Our controller chip has a bare die that needs protection and a wider surface to give off heat. The substrate is 31 mm square and flat. The die sits at its centre, 12 mm square and 0.72 mm high, and gives off up to 5 W. Air at 55 °C passes over the chip at 2 m/s. The part is fixed to the substrate round its border and must also take heat from the top of the die through a thin layer of thermal adhesive, without resting on the bare silicon. It must not overhang the substrate, and the corner of the first contact has to be recognisable once it is on. One goes on each card, 100,000 a year.

Copper spreads heat well and forms easily, so the part is stamped from 0.5 mm copper strip, tumbled and nickel plated.

It is 30.5 mm square, which leaves 0.25 mm of substrate showing on each side. That is about 930 mm² over a die of 144 mm². The middle is embossed upward by 0.8 mm, so 0.08 mm remains over the 0.72 mm die for the adhesive. With an adhesive of 1 W/mK over 11.5 mm square, 5 W costs about 3 K there.

The crown is 23 mm square on top and its walls slope at 45 degrees. Forming thins them to about 0.35 mm; steeper walls would thin more. Round the crown stays a flat rim, 2.95 mm wide, for gluing to the substrate. A 1 mm hole in one corner of the rim marks the first contact.

The model, in FreeCAD:

```python
"""Heat spreader."""

import FreeCAD as App
import Part
from FreeCAD import Vector

LID_W, LID_T, LID_R, CROWN_W, CROWN_H, CROWN_R = 30.5, 0.5, 0.6, 23, 0.8, 0.8
INDEX_D, INDEX_AT = 1, (-13.6, 13.6)


def rounded_plate(width, height, radius):
    plate = Part.makeBox(width, width, height, Vector(-width / 2, -width / 2, 0))
    uprights = [
        e for e in plate.Edges if abs(e.Vertexes[0].Z - e.Vertexes[1].Z) > height / 2
    ]
    return plate.makeFillet(radius, uprights)


lid = rounded_plate(LID_W, LID_T, LID_R)
lid = lid.cut(Part.makeCylinder(INDEX_D / 2, LID_T + 2, Vector(*INDEX_AT, -1)))

# the crown over the die, with a straight foot as deep as the lid
crown_top = LID_T + CROWN_H
crown = rounded_plate(CROWN_W + 2 * CROWN_H, crown_top, CROWN_R + CROWN_H)
rim = [e for e in crown.Edges if all(abs(v.Z - crown_top) < 1e-4 for v in e.Vertexes)]
crown = crown.makeChamfer(CROWN_H, rim)

result = lid.fuse(crown).cut(crown.translated(Vector(0, 0, -LID_T))).removeSplitter()
Part.show(result)
```
